A carbon tube carries a drone's right front lift rotor. This part is the half of its fairing that faces the body; 120 a year.

x runs forward from the wing's leading edge, z up from the ground. The tube, 36 diameter, lies at z 380 and ends at x 642. Power leads of 5.4 mm pass beside it. The motor mount has an 84 mm rim at x 623, z 414. Its M4 screws enter at z 407, 45° off the boom's line, two on this half; their heads are 7.6 wide and must bear on the metal inside. Motor leads leave through a 20 mm grommet on the crown at x 555.

A cover fills the keel from x 283 to 471, up to z 350. The wing, leading edge at z 438, lies in the top and is covered back to x -45. A knob with a 12 mm collar passes at x -48, z 380. The rear fairing begins at x -350.

Air load is 750 Pa. Rain gets in at the motor.

The tube takes the thrust, so this is a fairing: long, shallow and curved. ABS sheet formed in a hollow tool suits it, at 1.15 mm. Splitting the boom along its upright middle plane gives an open half, and crown and keel fall away from the seam by 1.5° for release.

The half is 25 mm deep along most of its length. Less the wall, that leaves 5.85 mm beside the tube, just enough for a 5.4 mm lead.

Under the motor the boom swells into a bowl of 42 mm radius that meets the mount's rim. A dome above the rim is formed along with it and trimmed off, which leaves a clean edge.

The two screw holes are 8.2 mm, so the heads pass through and clamp metal only. The knob's hole is 13 mm and leaves its collar free. A 4 mm hole in the keel under the motor lets rain out. The top is cut to the wing's section with 0.3 mm of room, and closes over its nose as a cuff.

The model, in CadQuery:

```python
"""Front boom inner half right."""

import math
import cadquery as cq

BOOM_WALL = 1.15
BUTT = 0.19 / 2  # a formed shell stops so far short of each glued seam
SEAT_GAP = 0.3  # between the wing and the shells that it lies in
WING_TOP = ((0, 0), (0.0125, 2.7), (0.05, 5.6), (0.1, 7.8), (0.2, 10.1), (0.35, 11.1), (0.5, 10.4), (0.6, 9.25), (0.7, 7.4), (1, 0.38))
WING_BELLY = ((0, 0), (0.0125, -1.7), (0.05, -3), (0.1, -3.6), (0.18, -3.8), (0.3, -3.5), (1, -0.38))
WING_Z = 438
CHORD = 380
HULL_DRAFT = 1.5  # crown and keel fall away from the seam of the two halves
BOOM_KEEL, BOOM_MID = 343, 378  # both run straight from the fin to the front motor
BOOM = ((-1552, 2.5, 383, 398, 390, 2, 2), (-1544, 5, 374, 399, 387, 2.2, 2.2), (-1515, 10, 363, 399, 384, 2.4, 2.4),
        (-1450, 16.5, 353, 399, 381, 2.6, 2.6), (-1350, 21.5, 345, 399, 379, 2.8, 2.8),
        *((x, half, BOOM_KEEL, crown, BOOM_MID, full, 2.8) for x, half, crown, full in (
            (-1235, 22.5, 402, 2.8), (-850, 24.5, 408, 2.8), (-720, 25, 411, 2.8), (-600, 25, 413, 2.8), (-500, 25, 418, 3.2), (-430, 25, 426, 4.5),
            (-380, 25, 438, 7), (-320, 25, 446, 9), (-180, 25, 448, 10), (-80, 25, 473, 12), (-45, 25, 474, 12), (-20, 25, 466, 11), (0, 25, 453, 8),
            (22, 25, 437, 5), (55, 25, 423, 3.5), (110, 25, 415, 2.9), (180, 25, 412, 2.8), (540, 25, 410, 2.8), (615, 25, 410, 2.8))),
        (634, 24.5, 344, 409, 378, 2.7, 2.7), (648, 20.5, 350, 403, 377, 2.5, 2.4), (657, 12, 361, 392, 376, 2.2, 2.1), (660, 3, 372, 380, 376, 2, 2))
BOOM_JOINT_X, BOOM_CUFF_X = -350, -45
BOOM_TUBE = (380, 36, 32)
KNOB = (-48, BOOM_TUBE[0])
KNOB_COLLAR = (12, 7)
ROTOR_X = 623
PAD_Z, PAD_R = 414, 42
PAD_BOWL = ((-62, 0), (-59, 10), (-53, 18), (-44, 26), (-34, 33), (-25, 38), (-17, 41), (-10, PAD_R), (2, PAD_R), (6, 40), (9, 33), (10, 22), (11, 0))
PAD_BLEND = ((-90, 6), (-50, 12), (-20, 22), (5, 28), (22, 18), (38, 6), (90, 6))  # width of the blend, by the angle from the boom's axis to the pad
PAD_ZONE = 60  # it has run out so far from the motor
PAD_SCREW_Z, PAD_SCREWS, PAD_SCREW_WAY = -7, (45, 135), 8.2  # the heads pass through the shell
DRAIN = (11, 4)
GROMMET_FROM = 68
GROMMET = (26, 20, 15)
ESC = (100, 32, 10)
ESC_FROM = 240
ESC_WINDOW = (38, 50, 350)


def tan(degrees):
    return math.tan(math.radians(degrees))


def blend(knots, values, s):
    """The value at s on a smooth curve through the given ones that never overshoots them."""
    last = len(knots) - 1
    k = min(max(sum(knot <= s for knot in knots) - 1, 0), last - 1)

    def rate(i):
        return (values[i + 1] - values[i]) / (knots[i + 1] - knots[i])

    def slope(i):
        if i in (0, last):
            return rate(min(i, last - 1))
        a, b = knots[i] - knots[i - 1], knots[i + 1] - knots[i]
        return 3 * (a + b) / ((a + 2 * b) / rate(i - 1) + (2 * a + b) / rate(i)) if rate(i - 1) * rate(i) > 0 else 0

    h = knots[k + 1] - knots[k]
    t = (s - knots[k]) / h
    return ((1 + 2 * t) * (1 - t) ** 2 * values[k] + t * (1 - t) ** 2 * h * slope(k)
            + t * t * (3 - 2 * t) * values[k + 1] + t * t * (t - 1) * h * slope(k + 1))


def solve(rising, low, high):
    """Where a rising function passes zero."""
    for _ in range(40):
        middle = (low + high) / 2
        low, high = (middle, high) if rising(middle) < 0 else (low, middle)
    return low


def foil_height(side, u):
    (u0, z0), (_, z1) = side[-2:]
    rate = (z1 - z0) / (1 - u0)
    if u >= u0:
        return (z0 + rate * (u - u0)) / 100
    table = (*side[:-1], (u0 + 0.01, z0 + rate * 0.01))
    return blend([math.sqrt(p[0]) for p in table], [p[1] for p in table], math.sqrt(u)) / 100


def foil_point(side, chord, u, inset=0):
    """A point (x, z) of one side, or of the line that lies inset under it."""
    if u == 0:
        return cq.Vector(-inset, 0)
    rate = (foil_height(side, u + 1e-5) - foil_height(side, u - 1e-5)) / 2e-5
    normal = cq.Vector(rate, 1).normalized() * math.copysign(1, side[1][1])
    return cq.Vector(-u * chord, foil_height(side, u) * chord) - normal * inset


def foil_points(side, chord, inset=0, end=1):
    """From the nose over the curved part, and last the end of the straight run, if it gets so far."""
    curved = min(end, side[-2][0])
    return [foil_point(side, chord, curved * (k / 14) ** 2, inset) for k in range(15)] + [foil_point(side, chord, end, inset)] * (end > curved)


def wing_seat(cuff_x):
    """What the wing takes out of a shell: its section, and all above it behind the cuff."""
    cuff = solve(lambda u: cuff_x - foil_point(WING_TOP, CHORD, u, -SEAT_GAP).x, 0.01, 0.5)
    top, belly = foil_points(WING_TOP, CHORD, -SEAT_GAP, cuff), foil_points(WING_BELLY, CHORD, -SEAT_GAP, 1.3)
    nose = belly[-2:0:-1] + top
    return (
        cq.Workplane("XZ", origin=(0, 0, WING_Z))
        .spline(nose, parameters=list(range(len(nose))))
        .lineTo(cuff_x, 80)
        .lineTo(belly[-1].x, 80)
        .lineTo(belly[-1].x, belly[-1].y)
        .close()
        .extrude(60, both=True)
    )


HULL_KNOTS = [0]
for a, b in zip(BOOM, BOOM[1:]):
    HULL_KNOTS.append(HULL_KNOTS[-1] + math.hypot(b[0] - a[0], 3 * max(abs(v - u) for u, v in zip(a[1:4], b[1:4]))))


def hull_row(s):
    return tuple(blend(HULL_KNOTS, column, s) for column in zip(*BOOM))


def hull_station(x):
    return solve(lambda s: hull_row(s)[0] - x, 0, HULL_KNOTS[-1])


def bowl_outline():
    """The pad's bowl as seen from the boom's axis: angles from the level, and distances."""
    heights, radii = zip(*PAD_BOWL)
    levels = [heights[0] + (heights[-1] - heights[0]) * (1 - math.cos(math.pi * k / 80)) / 2 for k in range(81)]
    outline = [(blend(heights, radii, z), PAD_Z + z - BOOM_TUBE[0]) for z in levels]
    return [math.degrees(math.atan2(z, r)) for r, z in outline], [math.hypot(r, z) for r, z in outline]


BOWL_OUTLINE = bowl_outline()


def swollen(p, pad):
    """A point of the plain boom, moved out onto the bowl at x = pad or onto the blend between the two."""
    middle = cq.Vector(pad, 0, BOOM_TUBE[0])
    ray = p - middle
    angle = math.degrees(math.atan2(ray.z, math.hypot(ray.x, ray.y)))
    bowl, width = blend(*BOWL_OUTLINE, angle), blend(*zip(*PAD_BLEND), angle)
    return middle + ray.normalized() * (max(bowl, ray.Length) + width / 6 * max(1 - abs(bowl - ray.Length) / width, 0) ** 3)


def hull_point(s, t, pad=None):
    """The left side of the hull: s along it, t from -1 at the keel over 0 at the widest line to 1 at the crown."""
    x, half, keel, crown, mid, above, below = hull_row(s)
    v, n = 2 * abs(t) - 1, above if t > 0 else below
    angle = math.pi / 4 * (1 + 0.6 * v + 0.4 * v**3)
    c, h = math.cos(angle), math.sin(angle)
    r = (abs(c) ** n + h**n) ** (-1 / n)
    y, height = half * r * c, (crown if t > 0 else keel) - mid
    p = cq.Vector(x, y, mid + (height - math.copysign(tan(HULL_DRAFT), height) * y) * r * h)
    return swollen(p, pad) if pad and abs(x - pad) < PAD_ZONE else p


def hull_normal(s, t, pad=None):
    around = hull_point(s, t + 1e-4, pad) - hull_point(s, t - 1e-4, pad)
    return around.cross(hull_point(s + 0.1, t, pad) - hull_point(s - 0.1, t, pad)).normalized()


def hull_side(s, inset, pad, edge):
    """Points from keel to crown, inset under the surface; the first and last lie at y = edge."""
    points = []
    for k in range(33):
        t = -1 + 2 * k / 32
        p = hull_point(s, t, pad) - hull_normal(s, t, pad) * inset
        points.append(cq.Vector(p.x, p.y if abs(t) < 1 else edge, p.z))
    return points


def padded_hull(x0, x1, pad, inset, edge):
    """What lies left of y = edge of a hull that swells into a motor pad; its sections close up toward the pad and the tips."""
    s0, s1 = hull_station(x0), hull_station(x1)
    run, sections = [s0], []
    while run[-1] < s1:
        x, ahead = (hull_row(run[-1] + ds)[0] for ds in (0, 0.1))
        tip = min(run[-1], abs(HULL_KNOTS[-1] - run[-1]))
        run.append(run[-1] + min(max(3 + (abs(x - pad) - PAD_ZONE) / 5, 3) * math.sqrt(0.1 / (ahead - x)), 3 + tip / 8, 18))
    for s in run:
        side = hull_side(s0 + (s - s0) * (s1 - s0) / (run[-1] - s0), inset, pad, edge)
        if s in (run[0], run[-1]):
            lean = (side[-1].x - side[0].x) / (side[-1].z - side[0].z)
            side = [cq.Vector(side[0].x + lean * (p.z - side[0].z), p.y, p.z) for p in side]
        # the sections of a loft share their knots
        sections.append(cq.Wire.assembleEdges([cq.Edge.makeSpline(side, parameters=list(range(len(side))))]))
    if sections[0].Length() <= sections[-1].Length():
        sections.reverse()  # from the open end to the tip
    flank = cq.Workplane(obj=cq.Solid.makeLoft(sections)).faces("%BSPLINE").val()
    *ends, keel, crown = sorted(flank.Edges(), key=lambda e: e.Length())
    chords = [cq.Edge.makeLine(end.startPoint(), end.endPoint()) for end in ends]
    loops = [[keel, *chords, crown], *([end, chord] for end, chord in zip(ends, chords))]
    caps = [cq.Face.makeFromWires(cq.Wire.assembleEdges(loop), []) for loop in loops]
    return cq.Solid.makeSolid(cq.Shell.makeShell([flank, *caps])).fix()


def on_hull(x, z=None, y=None, crown=False):
    """A place on the left side and the way outward, found by its height, or by its y on the belly or crown."""
    s = hull_station(x)
    if z is not None:
        t = solve(lambda t: hull_point(s, t).z - z, -1, 1)
    else:
        t = solve(lambda t: hull_point(s, t).y - y, -1, 0) if not crown else solve(lambda t: y - hull_point(s, t).y, 0, 1)
    normal = hull_normal(s, t)
    return hull_point(s, t), cq.Vector(normal.x, normal.y * (y != 0), normal.z).normalized()


def drill(part, holes):
    """Cuts holes (place, way outward, diameter, depth) from the part: each enters at its place and runs inward."""
    for at, out, diameter, depth in holes:
        part = part.cut(cq.Workplane(obj=cq.Solid.makeCylinder(diameter / 2, depth + 3, at - out * depth, out)))
    return part


def boom_holes():
    """Holes in the left half of the front shell."""
    holes = []
    for angle in PAD_SCREWS:
        out = cq.Vector(math.cos(math.radians(angle)), math.sin(math.radians(angle)), 0)
        holes.append((cq.Vector(ROTOR_X, 0, PAD_Z + PAD_SCREW_Z) + out * PAD_R, out, PAD_SCREW_WAY, 3))
    holes.append((*on_hull(ROTOR_X - GROMMET_FROM, y=0, crown=True), GROMMET[1], 4))
    holes.append((*on_hull(ROTOR_X, y=DRAIN[0]), DRAIN[1], 3))
    return holes


def controller_window():
    """The opening in the keel, which its cover fills; the plugs of motor and feed lie in it"""
    x0 = ROTOR_X - ESC_FROM - ESC[0] / 2 - ESC_WINDOW[1]
    x1 = ROTOR_X - ESC_FROM + ESC[0] / 2 + ESC_WINDOW[0]
    return (
        cq.Workplane("XY", origin=(x0, 0, ESC_WINDOW[2] - 30))
        .box(x1 - x0, 120, 30, centered=(False, True, False))
        .edges("|Y")
        .fillet(4.5)
    )


def pad_opening():
    """The dome that is trimmed off a pad."""
    return cq.Workplane("XY", origin=(ROTOR_X, 0, PAD_Z)).box(
        2 * PAD_R + 14, 120, PAD_BOWL[-1][0] + 3, centered=(True, True, False)
    )


def boom_body(inset=0):
    """The outside of the shell's left half with its motor pad, or the room in it, running on past its open end."""
    return cq.Workplane(obj=padded_hull(BOOM_JOINT_X - 15, BOOM[-1][0], ROTOR_X, inset, BUTT))


def boom_shell():
    x0, x1 = BOOM_JOINT_X + BUTT, ROTOR_X + PAD_R + 1 - BUTT
    span = cq.Workplane("XY", origin=(x0, 0, 0)).box(x1 - x0, 2000, 2000, centered=(False, True, True))
    shell = (
        boom_body()
        .intersect(span)
        .cut(boom_body(BOOM_WALL))
        .cut(pad_opening())
        .cut(wing_seat(BOOM_CUFF_X))
        .cut(controller_window())
    )
    return drill(shell, boom_holes())


def make_front_boom_inner_half_right():
    knob_hole = (on_hull(KNOB[0], z=KNOB[1])[0], cq.Vector(0, 1, 0), KNOB_COLLAR[0] + 1, 3)  # in the inner half only
    return drill(boom_shell(), [knob_hole])


result = make_front_boom_inner_half_right()
```
